- First gear of a toy's drive: takes a small motor's torque to a crown wheel at right angles, 4 to 1.
- Motor shaft: 2.0 mm, knurled, 9.4 mm long from the motor's face (the datum). A fixed boss 6.15 mm across covers the first 1.7 mm.
- Crown wheel: 32 teeth, module 0.5, 20° system. Its axis crosses 11.8 mm above the datum. The teeth engage only from 3.5 to 4.4 mm above the datum.
- Seen from the shaft's axis, the crown's pitch plane is 2.2 mm away, its tooth tips 1.7 mm and its roots 2.8 mm.
- The crown's hub starts 9.8 mm above the datum, so nothing may pass the shaft's end.
- 7,000 rpm; up to 1 mN m when the drive's clutch slips. Greased, indoors, and it should run quietly.
- 100,000 a year.

A 4 to 1 ratio with 32 teeth leaves 8 on the pinion. At that count a standard tooth is cut thin at its root. The crown's pitch plane is 2.2 mm off instead of 2.0, which allows a profile shift of 0.4 module and a thicker root. The tips reach 2.65 mm radius and clear the crown's roots by 0.15 mm.

The load is small: 1 mN m at 2 mm is 0.5 N on the teeth. Acetal carries that, runs quietly in grease, and is moulded with its teeth finished.

Grip on the shaft sets the length. The mesh uses only 0.9 mm of face, but the pinion is 7 mm long. Pressed flush with the shaft's end, it stops 0.7 mm short of the motor's boss. The bore is 1.98 mm on the 2.0 mm knurled shaft, with a lead-in at one end, and leaves about 0.5 mm of wall under the tooth roots.

CAD program (FreeCAD, mm):

```python
"""Motor pinion. It is pressed on until it is flush with the end of the shaft.
Its axis is x. The end at x = 0 has the lead-in and faces the motor, 2.4 above the motor's face."""

import math
import FreeCAD as App
import Part
from FreeCAD import Vector

LEAD_IN = 0.3
GRIP = 0.02  # a knurled pin's seat is this much under its size, and the knurl's crests bite 0.15 more
PIN_D = 2
MODULE = 0.5
PINION_TEETH = 8
PINION_TOOTH = (0.4, 0.9, 1.35, 0.04)
MOTOR_PINION_L = 7
AXIS = Vector(1, 0, 0)


def tan(degrees):
    return math.tan(math.radians(degrees))


def polar(x, r, degrees):
    return Vector(x, r * math.cos(math.radians(degrees)), r * math.sin(math.radians(degrees)))


def mouthed(d, mouth, floor, lead=LEAD_IN):
    """The steel that forms a bore, d across at its mouth, with a lead-in there."""
    r = d / 2
    cone = Part.makeCone(r + lead + 0.1, r, lead + 0.1, Vector(mouth - 0.1, 0, 0), AXIS)
    bore = Part.makeCylinder(r, floor - mouth - lead, Vector(mouth + lead, 0, 0), AXIS)
    return cone.fuse(bore).removeSplitter()


def spur(teeth, form, start, end):
    """Involute teeth of 20 degrees; one tooth points to +y."""
    pitch_r, (shift, addendum, dedendum, backlash) = MODULE * teeth / 2, form
    base = pitch_r * math.cos(math.radians(20))
    root = pitch_r - (dedendum - shift) * MODULE
    tip = pitch_r + (addendum + shift) * MODULE
    low = max(base, root)

    def involute(r):
        return math.sqrt(max(r / base, 1) ** 2 - 1) - math.acos(min(base / r, 1))

    def half(r):
        return math.degrees((MODULE * (math.pi / 2 + 2 * shift * tan(20)) - backlash) / (2 * pitch_r) + involute(pitch_r) - involute(r))

    def at(k, r, way):
        return polar(start, r, k * 360 / teeth + way * half(r))

    edges = []
    for k in range(teeth):
        edges.append(Part.Arc(at(k, low, -1), at(k, (low + tip) / 2, -1), at(k, tip, -1)).toShape())
        edges.append(Part.makeLine(at(k, tip, -1), at(k, tip, 1)))
        edges.append(Part.Arc(at(k, tip, 1), at(k, (low + tip) / 2, 1), at(k, low, 1)).toShape())
        gap = [at(k, low, 1)]
        if root < low:
            gap += [at(k, root, 1), at(k + 1, root, -1)]
        gap.append(at((k + 1) % teeth, low, -1))
        edges += [Part.makeLine(p, q) for p, q in zip(gap, gap[1:])]
    return Part.Face(Part.Wire(edges)).extrude(AXIS * (end - start))


pinion = spur(PINION_TEETH, PINION_TOOTH, 0, MOTOR_PINION_L)
pinion = pinion.cut(mouthed(PIN_D - GRIP, 0, MOTOR_PINION_L))

result = pinion
Part.show(result)
```
